Please design the output gear that tilts a robot's hand. It also serves as the hand's journal on that side. Measure from the hand's side face, outward, in mm.

The hand is iron, with a boss 104 across and a centring bore 50 wide and 6 deep. Its other holes can be drilled to suit you. A 100 × 120 × 7 shaft seal lies from 3.5 to 10.5, and a ball bearing, 100 bore and 20 wide, from 11 to 31. The mating pinion has 18 teeth of module 3 with a shift of +0.2. It lies from 32 to 71, on a centre distance of 129. From 71 outward another wheel comes within 37 of your axis.

Rated torque is 1,000 N m, with peaks of 1,900. The gear side is full of oil, none of which may reach the hand. There is no gear grinder in the works. Quantity: 1,500 a year.

The centre distance leaves 68 teeth. With a shift of −0.2 they are 208.8 across the tips, and the face is 36 wide. Gear and journal are one piece of case-hardened 16MnCr5, so no joint lies between tooth and bearing.

The joint to the hand must fit inside the 100 journal. Eight M12 screws on a 72 circle, at 65 kN each and a friction of 0.12, hold 8 × 65,000 × 0.12 × 0.036 = 2,250 N m, which is above the peak. Four 10 mm dowels on the same circle back them up. The heads bear on steel at the floor of a 92 bore, which clears them by 1 mm. The bore's mouth opens to 95 for a pressed-in end cap that keeps the oil from the screws.

A 49.94 spigot centres the wheel. The seal's land is ground to 99.85, just under the bearing's seat, so that the bearing doesn't score it on the way past. A 30° cone leads the lip on.

CAD program (FreeCAD, mm):

```python
"""Tilt wheel. z runs outward along its axis from the hand's middle, so the hand's side face, the brief's zero, is at z = 88."""

import FreeCAD as App
import Part
from FreeCAD import Vector
from math import acos, cos, degrees, pi, radians, sin, tan

UP = Vector(0, 0, 1)
CLEARANCE = {3: 3.4, 4: 4.5, 5: 5.5, 6: 6.6, 8: 9, 10: 11, 12: 13.5, 16: 17.5}
K5 = 0.015  # goes on a shaft under a bearing
PLAY = 0.06  # comes off a spigot or a running pin
SEAL_LEAD = (3.5, 6.1)
DRILL_POINT = 118


def polar(r, angle):
    return r * cos(radians(angle)), r * sin(radians(angle))


def ring(d, count, start=0):
    return tuple(polar(d / 2, start + k * 360 / count) for k in range(count))


BEARING_61920 = (100, 140, 20)
SEAL_TILT = (100, 120, 7)
END_CAP = (95, 10)

HAND_HALF = 88
FAR_CHEEK = 119
TILT_GEAR = (3, 68, 121, 157, -0.2)  # module, teeth, z0, z1, shift
TILT_BOLTS = (*ring(72, 4, 27), *ring(72, 4, 63))
TILT_DOWELS, TILT_DOWEL = ring(72, 4), (10, 30)


def turned(profile):
    """Corners (r, z) revolved about the z axis."""
    points = [Vector(r, 0, z) for r, z in profile]
    face = Part.Face(Part.makePolygon(points + points[:1]))
    return face.revolve(Vector(0, 0, 0), UP, 360)


BACKLASH, QUENCH = 0.025, 0.001


def flank(module, teeth, shift, backlash=BACKLASH):
    """Points (radius, degrees from the tooth's middle) up an involute flank."""
    pitch, pressure = module * teeth / 2, radians(20)
    base, root, tip = pitch * cos(pressure), pitch + module * (shift - 1.25), pitch + module * (shift + 1)
    half = (module * (pi / 2 + 2 * shift * tan(pressure)) - backlash) / (2 * pitch) + tan(pressure) - pressure
    low = max(base, root)
    radii = [low + (tip - low) * f for f in (0, 0.12, 0.35, 0.65, 1)]
    return [(r, degrees(half - tan(acos(base / r)) + acos(base / r))) for r in radii]


def spline(points):
    curve = Part.BSplineCurve()
    curve.interpolate(points)
    return curve.toShape()


def toothed(module, teeth, z0, z1, shift):
    """The ring of tooth gaps that the hob takes out."""
    backlash = round(BACKLASH + QUENCH * module * teeth / 2, 3)
    points = flank(module, teeth, shift, backlash)
    step = 360 / teeth
    right = [Vector(*polar(r, a), z0) for r, a in points]
    left = [Vector(*polar(r, step - a), z0) for r, a in points]
    outer = Vector(*polar(points[-1][0] + 2, step / 2), z0)
    outline = Part.Wire([
        spline(right),
        Part.makeLine(right[-1], outer),
        Part.makeLine(outer, left[-1]),
        spline(left),
        Part.makeLine(left[0], right[0]),
    ])
    gap = Part.Face(outline).extrude(UP * (z1 - z0))
    return [gap.rotated(Vector(0, 0, 0), UP, k * step) for k in range(teeth)]


module, teeth, z0, z1, shift = TILT_GEAR
start = 83
floor = 130
edge = 0.5
wide, long = SEAL_LEAD

spigot = (50 - PLAY) / 2
seal = (SEAL_TILT[0] - 0.15) / 2
seal_end = FAR_CHEEK - BEARING_61920[2] - 1
journal = (100 + K5) / 2
shoulder = 110 / 2
tip = module * (teeth + 2 + 2 * shift) / 2
recess = 92 / 2
cap = END_CAP[0] / 2
cap_floor = z1 - END_CAP[1]

wheel = turned([
    (0, start),
    (spigot - edge, start),
    (spigot, start + edge),
    (spigot, HAND_HALF),
    (seal - wide, HAND_HALF),
    (seal, HAND_HALF + long),
    (seal, seal_end),
    (journal, seal_end + journal - seal),
    (journal, FAR_CHEEK),
    (shoulder - edge, FAR_CHEEK),
    (shoulder, FAR_CHEEK + edge),
    (shoulder, z0),
    (tip - edge, z0),
    (tip, z0 + edge),
    (tip, z1 - edge),
    (tip - edge, z1),
    (cap + edge, z1),
    (cap, z1 - edge),
    (cap, cap_floor),
    (recess + edge, cap_floor),
    (recess, cap_floor - edge),
    (recess, floor),
    (0, floor),
])

bolt_holes = [
    Part.makeCylinder(CLEARANCE[12] / 2, floor - HAND_HALF + 3, Vector(x, y, HAND_HALF - 1))
    for x, y in TILT_BOLTS
]

dowel_r = TILT_DOWEL[0] / 2
dowel_end = HAND_HALF + TILT_DOWEL[1] / 2 + 2
dowel_hole = turned([
    (0, HAND_HALF - 2),
    (dowel_r, HAND_HALF - 2),
    (dowel_r, dowel_end),
    (0, dowel_end + dowel_r / tan(radians(DRILL_POINT / 2))),
])
dowel_holes = [dowel_hole.translated(Vector(x, y, 0)) for x, y in TILT_DOWELS]

piece = wheel.cut(bolt_holes + dowel_holes)
piece = piece.cut(toothed(*TILT_GEAR))

result = piece
Part.show(result)
```
